The rear end of a plotter's sliding arm carries two belt idlers between an upper and a lower plate. This is the lower one; it is also the arm's end stop. Datum: midway between the idler axes, y backward, z = 0 at this plate's upper face.

- Idlers: M4 screws at x ±20, y 0, with 8 mm round spacers above and 7 mm lock nuts below. Each idler is pulled with up to 37 N, shared with the upper plate.
- At the end of travel the carriage's stop face stands at y −24.5. It is the floor of a notch 20 wide and 3 deep, in a plate that begins 2.9 mm below z = 0 and is 8 thick.
- The motors can stall against it with 44 N.
- The arm, 20 wide, lies directly above.
- 400 a year.

Two holes and a nose that reaches the stop make a flat part, so it is laser-cut from acrylic.

Thickness decides how much of the nose meets the carriage. At 6 mm it overlaps the stop face by 3.1 mm in height. The nose is 18 mm wide, so it enters the 20 mm notch with 1 mm on each side, and its tip is at y −24.5.

In a stall each screw takes 22 N, 11 mm outside the nose's flank. On a web 11.5 deep and 6 thick that is 242 / 132, about 2 MPa. Acrylic cracks from sharp inner corners, so the nose runs into the web with 6 mm radii, and the rear edge blends into the lobes round the screws with 12 mm. The lobes have a 7.5 mm radius and the holes are 4.5 mm.

The model, in CadQuery:

```python
"""Tail bottom plate. Here z = 0 is its lower face, 6 mm below the brief's datum; x and y are the brief's."""

import math
import cadquery as cq

THIN = 6
CLEAR = {2: 2.4, 3: 3.4, 4: 4.5, 5: 5.5}
LOBE_R = 7.5
TAIL_X = 20
TAIL_BACK = 4
TAIL_FRONT = -24.5
TAIL_TONGUE = 18
TAIL_BLEND = 6
SIDES = (-1, 1)

TAIL_AXLES = [(s * TAIL_X, 0) for s in SIDES]
thickness = THIN
hollow = TAIL_X - math.sqrt(LOBE_R**2 - TAIL_BACK**2)

plate = (
    cq.Workplane("XY")
    .moveTo(-hollow, TAIL_BACK)
    .lineTo(hollow, TAIL_BACK)
    .threePointArc((TAIL_X + LOBE_R, 0), (TAIL_X, -LOBE_R))
    .lineTo(TAIL_TONGUE / 2, -LOBE_R)
    .lineTo(TAIL_TONGUE / 2, TAIL_FRONT)
    .lineTo(-TAIL_TONGUE / 2, TAIL_FRONT)
    .lineTo(-TAIL_TONGUE / 2, -LOBE_R)
    .lineTo(-TAIL_X, -LOBE_R)
    .threePointArc((-TAIL_X - LOBE_R, 0), (-hollow, TAIL_BACK))
    .close()
    .extrude(thickness)
)

plate = (
    plate.edges("|Z")
    .filter(lambda e: abs(abs(e.Center().x) - TAIL_TONGUE / 2) < 0.01)
    .fillet(TAIL_BLEND)
)
plate = plate.edges("|Z").edges(">Y").fillet(2 * TAIL_BLEND)

result = (
    plate.faces(">Z")
    .workplane(origin=(0, 0, 0))
    .pushPoints(TAIL_AXLES)
    .hole(CLEAR[4])
)
```
